- Carries a satellite's launch load from its base plate up to its equipment deck: 8 kN along the axis together with a bending moment of up to 1000 N m.
- Datum: centre of the lower face. The deck's underside is 148 above it.
- Base plate, 6 thick: twenty-four M5 screws come up through it on r 80, the first at 0°, with two 3 mm dowels on r 80 at 7.5° and 187.5°.
- Deck: twelve M4 screws come down on r 80, the first at 0°, with two dowels at the same angles.
- Inside, a ring of screw heads stands on the base plate and reaches out to r 74.3. They belong to a drum below, whose wall ends at r 75; the load should pass as close to it as possible.
- Air lines run down outside; stay within r 95.
- Quantity: one a year. Every gram flies.

A tube is the lightest way to carry bending and thrust together. The screw heads inside set its bore at 150, just clear of them and right beside the drum's wall below.

The ends and the middle want different walls. An M5 thread on r 80 needs metal on both sides, so the ends are 10 thick, which leaves 2.5 beside each thread. These lands are 16 long, because 12 mm of thread and its core hole go 13.6 deep. Between them the wall drops to 3 mm. There the moment gives 1,000,000 / (π × 76.5² × 3) = 18 MPa and the thrust 5.5 MPa, far below what 6061-T6 bears. Tapers 12 long lead from land to waist, so that the load meets no sharp step.

I turn it from tube in two chuckings, with all the relief on the outside and a straight bore. Threads and press holes for the dowels are drilled in a jig.

CAD program (CadQuery, mm):

```python
"""Load cylinder."""

import cadquery as cq

PITCH = {2: 0.4, 2.5: 0.45, 3: 0.5, 4: 0.7, 5: 0.8, 6: 1, 8: 1, 10: 1.5, 16: 1}  # M8 and M16 are fine threads
PRESS = 0.02
DOWEL_DEEP = 6
LEAD_IN = 0.5
END_Z = 244
DECK_Z = 84
DECK_T = 12
CYLINDER_D, CYLINDER_END, CYLINDER_WALL, CYLINDER_LAND, CYLINDER_TAPER = 170, 10, 3, 16, 12  # it stands right beside the drum's wall
CYLINDER_L = END_Z - DECK_Z - DECK_T
RING_SCREWS = 24
DECK_RING_SCREWS = 12
STAGGER = 180 / RING_SCREWS
UP, DOWN = 1, -1


def drill(body, z, into, count, d, depth, first=0):
    """A circle of blind holes from height z, going up or down into the body."""
    holes = (
        cq.Workplane("XY", origin=(0, 0, z))
        .polarArray(CYLINDER_BOLT_R, first, 360, count)
        .circle(d / 2)
        .extrude(into * depth)
    )
    return body.cut(holes)


def tap(body, z, into, count, m, depth):
    """A blind thread, with the core hole two pitches deeper."""
    body = drill(body, z, into, count, m, depth)
    return drill(body, z, into, count, round(m - PITCH[m], 2), depth + 2 * PITCH[m])


def press_hole(body, z, into, depth=DOWEL_DEEP):
    """The hole that grips a 3 mm dowel."""
    return drill(body, z, into, 2, 3 - PRESS, depth, STAGGER)


def sleeve(outer, inner, length, edge=LEAD_IN):
    """The profile of a ring with its outer edges broken."""
    return [(inner, 0), (outer - edge, 0), (outer, edge), (outer, length - edge), (outer - edge, length), (inner, length)]


CYLINDER_BOLT_R = (CYLINDER_D - CYLINDER_END) / 2

outer, waist = CYLINDER_D / 2, CYLINDER_D / 2 - CYLINDER_END + CYLINDER_WALL
profile = sleeve(outer, outer - CYLINDER_END, CYLINDER_L)
profile[3:3] = [(outer, CYLINDER_LAND), (waist, CYLINDER_LAND + CYLINDER_TAPER), (waist, CYLINDER_L - CYLINDER_LAND - CYLINDER_TAPER), (outer, CYLINDER_L - CYLINDER_LAND)]

cylinder = cq.Workplane("XZ").polyline(profile).close().revolve(360, (0, 0, 0), (0, 1, 0))
cylinder = tap(cylinder, CYLINDER_L, DOWN, DECK_RING_SCREWS, 4, 12)
cylinder = tap(cylinder, 0, UP, RING_SCREWS, 5, 12)
cylinder = press_hole(cylinder, CYLINDER_L, DOWN)
cylinder = press_hole(cylinder, 0, UP)

result = cylinder
```
